A strong coil spring, 82 mm outside and 50 mm inside, pushes with 11.6 kN against the end of a pivot shaft in a hand shear. Design the part that passes this force to an M16 nut, 24 mm across flats, and keeps the spring's end central. The shaft is M16 here; its 25 mm journal ends 17 mm in front of the spring's end face. Tightening the nut may move the part 8 mm toward that journal, which raises the spring's force to 17.8 kN, and the part must not touch the journal. It is needed 1,000 times a year, in a dry workshop.

The force comes in on a ring 66 mm across and leaves at the nut, about 24 mm across, so the part is a disc in bending. I turn it from C45 bar: 82 mm across to cover the spring's end, and 8 mm thick.

A 49 mm spigot stands 6 mm into the spring, with 0.5 mm to spare on each side. It centres the coil, and also thickens the disc to 14 mm where bending is greatest. Round the nut, 11,600 N × 21 mm spread over 75 mm gives about 100 MPa. With the nut tightened by the full 8 mm, 17,800 N gives about 150 MPa, which C45 still carries easily.

The spigot's length is held back by the journal. It starts 11 mm away, and after 8 mm of tightening 3 mm remain. The bore is 17 mm, plain clearance on the M16 thread. The cap is turned and parted off, then blackened.

The part in CadQuery (millimetres):

```python
"""Spring cap."""

import cadquery as cq

M6, M8, M10, M16 = 6, 8, 10, 16
CLEAR = {M6: 6.6, M8: 8.4, M10: 11, M16: 17}
WIRE = 16
SPRING_D = 82
SPIGOT_D, CAP_T, CAP_L = SPRING_D - 2 * WIRE - 1, 8, 14  # the spigot centres this end of the spring

cap = (
    cq.Workplane("XY")
    .circle(SPRING_D / 2)
    .extrude(CAP_T)
    .faces("<Z")
    .workplane()
    .circle(SPIGOT_D / 2)
    .extrude(CAP_L - CAP_T)
    .faces(">Z")
    .workplane()
    .hole(CLEAR[M16])
)

result = cap
```
